A welding torch's housing plugs into a collar on the robot, and this piece fills the space between them. It sets how far in the housing goes.

Measured along the axis from the wrist's centre, the collar's front face is at 130 and the housing's shoulder at 167. Between them runs the housing's tube, 79.96 across. The shoulder is flat out to 86 across, and the collar's face to 92.

Three set screws with cone points pull the housing back against this piece, with about 10 kN in all. It must not shorten under that, or the torch loses its place. It is the outermost surface there, 130 to 167 mm from the wrist, and gets spatter and wire brushing. 400 a year.

It is a spacer under constant pressure, and it is exposed. Stainless 303 turns well and needs no paint, which brushing would remove and which would settle under the clamping force.

It is turned from tube, 37 long, so it fills the space from 130 to 167 exactly. Both ends are faced square, since they align the housing.

The bore is 80.04, which slides over the 79.96 tube. The outside is 86, so the whole end face bears on the shoulder's flat. That leaves a wall of 3 mm and a section of about 780 mm². At 10 kN the stress in the wall is 13 MPa, and the sleeve shortens by about 2.5 µm. The broken edges leave about 570 mm² of each end face to bear, so the pressure there is about 18 MPa, which is still low for the steel.

The edges are broken by 0.4, so they don't catch on the tube or on gloves.

The part in FreeCAD (millimetres):

```python
"""Torch sleeve."""

import FreeCAD as App
import Part
from FreeCAD import Vector

PLAY = 0.04
SLEEVE = 43
SLEEVE_FROM = 130
SLEEVE_TO = 167
BODY_TUBE = 80

TUBE_R = BODY_TUBE / 2

base = Vector(0, 0, SLEEVE_FROM)
height = SLEEVE_TO - SLEEVE_FROM
sleeve = Part.makeCylinder(SLEEVE, height, base).cut(Part.makeCylinder(TUBE_R + PLAY / 2, height, base))
rims = [e for e in sleeve.Edges if isinstance(e.Curve, Part.Circle)]
sleeve = sleeve.makeChamfer(0.4, rims)

result = sleeve
Part.show(result)
```
